This bracket joins the drone's two frame plates at a side arm, hinges that arm, and anchors a landing leg. Measure x outward from the aircraft's axis and z up from the lower plate's top face. The upper plate is at z = 46.

- Both plates: M3 screws at x 127, y ±18.5 and x 147.5, y ±22.
- Leg module, from below: M3 at x 110 and 137, y ±11. A hard landing pulls each inner screw with 550 N.
- Arm: its hub, 33.4 mm wide, turns on a 5 mm shoulder screw along y at x 159, z 7, with a 40 mm shoulder. Raised, its 19 mm wide tongue pushes inward with 700 N on a face at x 144, z 35 to 38.
- Arm lock: bolts to that same face with M3 at y ±13, z 38.
- Arm lead: a 13 mm way through at y 0, z 20.

We need 8,000 a year.

Everything that carries load runs straight from plate to plate, so one constant section does the job: extruded 6061-T6, sawn to 46 mm. The section is an H. Two 3 mm walls stand 34 mm apart and leave the arm's hub 0.3 mm a side. A 4 mm web between them has its outer face at x 144, so the web itself stops the raised arm.

Round bosses of 7 mm stand at every plate and leg screw. The leg's outer pair merges with the web. The inner pair, which a hard landing pulls, is tied to the bracket's own bosses by 2 mm ribs. All eight bosses run the full height, so the leg's push also bears on the upper plate.

The die can't make cross holes. A jig reams both 5 mm pivot holes in line, drills the lead's way, and taps the web and the bosses' ends. Section corners have 0.8 mm radii.

The model, in CadQuery:

```python
"""Side bracket."""

import math
import cadquery as cq

PITCH = {2: 0.4, 2.5: 0.45, 3: 0.5, 4: 0.7, 5: 0.8}
FRAME_H = 46
PLATE_TIP = 165
BRACKET_GAP, BRACKET_W, BRACKET_WALL_R, BRACKET_WALL = 34, 40, 144, 4
BRACKET_SCREWS = [(r, s * y) for r, y in ((127, 18.5), (147.5, 22)) for s in (1, -1)]
LEAD_Z = 20
PLUG_HOLE = 13
PIVOT_R = 159
PIVOT_Z = 7
PIVOT_D = 5
TONGUE_Z = 28
TONGUE_T = 6
LOCK_SEAT_SCREW_Y = 13
LOCK_SEAT_SCREW_Z = PIVOT_Z + TONGUE_Z + TONGUE_T / 2  # in line with the tongue's pull
BAR_XS = (110, 137)
BAR_SCREW_Y = 11
UP = (0, 0, 1)
DOWN = (0, 0, -1)
WEST = (-1, 0, 0)
SOUTH = (0, -1, 0)
SIDES = (1, -1)


def tan(degrees):
    return math.tan(math.radians(degrees))


GEAR_BOSSES = [(x, s * BAR_SCREW_Y) for x in BAR_XS for s in SIDES]


def revolved(at, along, profile):
    tool = cq.Workplane("XZ").polyline(profile).close().revolve(360, (0, 0, 0), (0, 1, 0))
    return cq.Workplane(obj=tool.val().moved(cq.Plane(origin=at, normal=along).location))


def drilled(at, along, d, depth):
    """A hole that ends in the drill's point."""
    r = d / 2
    return revolved(at, along, [(0, 0), (r, 0), (r, depth), (0, depth + r / tan(59))])


def tapped(at, along, size, depth):
    """A drilled hole whose thread stands at its major diameter."""
    r, end = (size - PITCH[size]) / 2, depth + 3 * PITCH[size]
    return revolved(at, along, [(0, 0), (size / 2, 0), (size / 2, depth), (r, depth),
                                (r, end), (0, end + r / tan(59))])


SIDE_BRACKET_HOLES = [
    drilled((PIVOT_R, BRACKET_W / 2, PIVOT_Z), SOUTH, PIVOT_D, BRACKET_W + 2),
    drilled((BRACKET_WALL_R, 0, LEAD_Z), WEST, PLUG_HOLE, BRACKET_WALL + 1),
    *[tapped((BRACKET_WALL_R, s * LOCK_SEAT_SCREW_Y, LOCK_SEAT_SCREW_Z), WEST, 3, BRACKET_WALL + 1) for s in SIDES],
    *[tapped((x, y, z), way, 3, 7.5) for x, y in BRACKET_SCREWS for z, way in ((0, UP), (FRAME_H, DOWN))],
    *[tapped((x, y, 0), UP, 3, 7.5) for x, y in GEAR_BOSSES],
]


def boss(at, toward):
    """A screw boss with its seam toward the material it joins."""
    plane = cq.Plane(origin=(*at, 0), xDir=(*toward, 0), normal=UP)
    return cq.Workplane(plane).circle(3.5).extrude(FRAME_H)


def bracket_body():
    start, wall = BRACKET_SCREWS[0][0], (BRACKET_W - BRACKET_GAP) / 2
    body = (
        cq.Workplane("XY")
        .pushPoints([((start + PLATE_TIP) / 2, s * (BRACKET_W - wall) / 2) for s in SIDES])
        .rect(PLATE_TIP - start, wall)
        .extrude(FRAME_H)
    )
    body = body.union(
        cq.Workplane("XY")
        .center(BRACKET_WALL_R - BRACKET_WALL / 2, 0)
        .rect(BRACKET_WALL, BRACKET_GAP)
        .extrude(FRAME_H)
    )
    for at in BRACKET_SCREWS[:2] + GEAR_BOSSES[2:]:
        body = body.union(boss(at, (1, 0)))
    for x, y in BRACKET_SCREWS[2:]:
        body = body.union(boss((x, y), (0, -y)))

    # arms out to the far gear bosses
    for a, b in zip(BRACKET_SCREWS[:2], GEAR_BOSSES[:2]):
        toward = (a[0] - b[0], a[1] - b[1])
        length = math.dist(a, b)
        arm = (
            cq.Workplane(cq.Plane(origin=(*b, 0), xDir=(*toward, 0), normal=UP))
            .center(length / 2, 0)
            .rect(length, 2)
            .extrude(FRAME_H)
        )
        body = body.union(arm).union(boss(b, toward))
    return body.edges("|Z").fillet(0.8)


bracket = bracket_body()
for hole in SIDE_BRACKET_HOLES:
    bracket = bracket.cut(hole)

result = bracket
```
